- Job: holds one end of the wheel axle under a hand-pushed welding cart.
- Datum: the axle's centre. The axle is 20 mm thick and doesn't turn.
- Two square steel tubes run across the cart, one before and one behind the axle. Their facing sides lie 27 mm and 33 mm from the datum, and reach from 2.5 mm below it to 37.5 mm above.
- A steel floor plate closes the space at 37.5 mm above the datum.
- Load: 1,350 N upward from the wheel, doubled when it hits a sill. The wheel runs 50 mm outboard.
- Workshop floor, damp and dust.
- 600 a year.

The two tubes leave a gap of 60 mm, and a flat plate that fills it can be welded along both edges. That needs no folds, so I laser-cut it from 6 mm S235 and coat it with the chassis.

The plate is 60 mm wide and 55.5 mm high. Its top meets the floor plate, and its sides have the full 40 mm of each tube to weld to. At 2,700 N the axle presses on the hole with 2,700 / (20 x 6) = 22.5 MPa, which is little for this steel.

The hole is 20.2 mm, so the bar slides through both brackets before it is welded. The load pushes upward, where 27 mm of plate stand above the hole. Below it 8 mm are enough to close the ring. The lower corners are rounded to 12 mm.

The model, in build123d:

```python
"""Axle bracket."""

from build123d import *

PLATFORM_Z = 183
PLATFORM_T = 3
CHASSIS_TUBE = 40
CROSS_X = (-385, -285)
AXLE_X = -338
AXLE_D = 20
AXLE_BRACKET_T = 6
WHEEL_D = 285


def outline(points, plane=Plane.XY):
    """A face through corners (x, y) or (x, y, fillet radius), laid on a plane."""
    face = Face(Wire.make_polygon([p[:2] for p in points]))
    for p in points:
        if len(p) > 2:
            face = face.fillet_2d(p[2], [face.vertices().sort_by_distance((p[0], p[1], 0))[0]])
    return plane.location * (face if face.normal_at().Z > 0 else -face)


UNDER_Z = PLATFORM_Z - PLATFORM_T


def axle_bracket_blank():
    x0, x1, top = CROSS_X[0] + CHASSIS_TUBE / 2 - AXLE_X, CROSS_X[1] - CHASSIS_TUBE / 2 - AXLE_X, UNDER_Z - WHEEL_D / 2
    with BuildSketch() as blank:
        add(outline([(x0, top), (x0, -18, 12), (x1, -18, 12), (x1, top)]))
        Circle(AXLE_D / 2 + 0.1, mode=Mode.SUBTRACT)
    return blank.sketch


with BuildPart() as bracket:
    extrude(axle_bracket_blank(), AXLE_BRACKET_T)

result = bracket.part
```
